- Closes the USB-C port of a small drone against dust, grass and splashes.
- The receptacle is 8.34 x 2.56 mm inside with fully rounded ends, and 5 mm deep. A contact tongue of 6.6 x 0.7 mm stands in its middle and starts 1 mm below the mouth.
- Its shell, 8.94 x 3.16 mm outside, ends flush with the surrounding hood. Round it runs a recess of 11 x 5 mm, 1 mm deep, with a fingernail groove on one long side.
- It must stay in through motor vibration, come out by fingernail and not mark the contacts.
- 3,000 a year.

Friction alone has to hold this cap, so it is a soft plug with a brim, pressed in silicone.

The plug is 0.15 mm larger than the receptacle each way, 8.49 x 2.71 mm, and 2.5 mm long. A slot of 7 x 1.1 mm through it clears the contact tongue by 0.2 mm on each side, less at its corners, and lets the plug's walls give as they enter. Pressed in, the walls close by about 0.075 mm a side: about 0.12 mm is left over the contacts, and the soft silicone may just touch the tongue's corners, where no contacts lie.

The brim, 10.6 x 4.6 mm, rests on the shell's rim and overhangs it by about 0.7 mm on the long sides and 0.8 mm at the ends. It lies above the recess, 0.2 mm inside its outline, and the nail goes under that overhang. At 1.4 mm thick the brim lifts without folding. Its upper edge is rounded by 0.6 mm, so that it does not catch. The mould parts under the brim.

The model, in CadQuery:

```python
"""Port cap."""

import cadquery as cq

USB_W = 8.94
USB_H = 3.16
USB_SHELL = 0.3
PORT_CAP = (10.6, 4.6, 1.4)
CAP_SQUEEZE = 0.15

length, width, height = PORT_CAP
cap = (
    cq.Workplane("XY")
    .slot2D(length, width)
    .extrude(height)
    .faces(">Z")
    .edges()
    .fillet(0.6)
)

# the plug that enters the receptacle
plug = (
    cq.Workplane("XY")
    .slot2D(USB_W - 2 * USB_SHELL + CAP_SQUEEZE, USB_H - 2 * USB_SHELL + CAP_SQUEEZE)
    .slot2D(7, 1.1)
    .extrude(-2.5)
)

result = cap.union(plug)
```
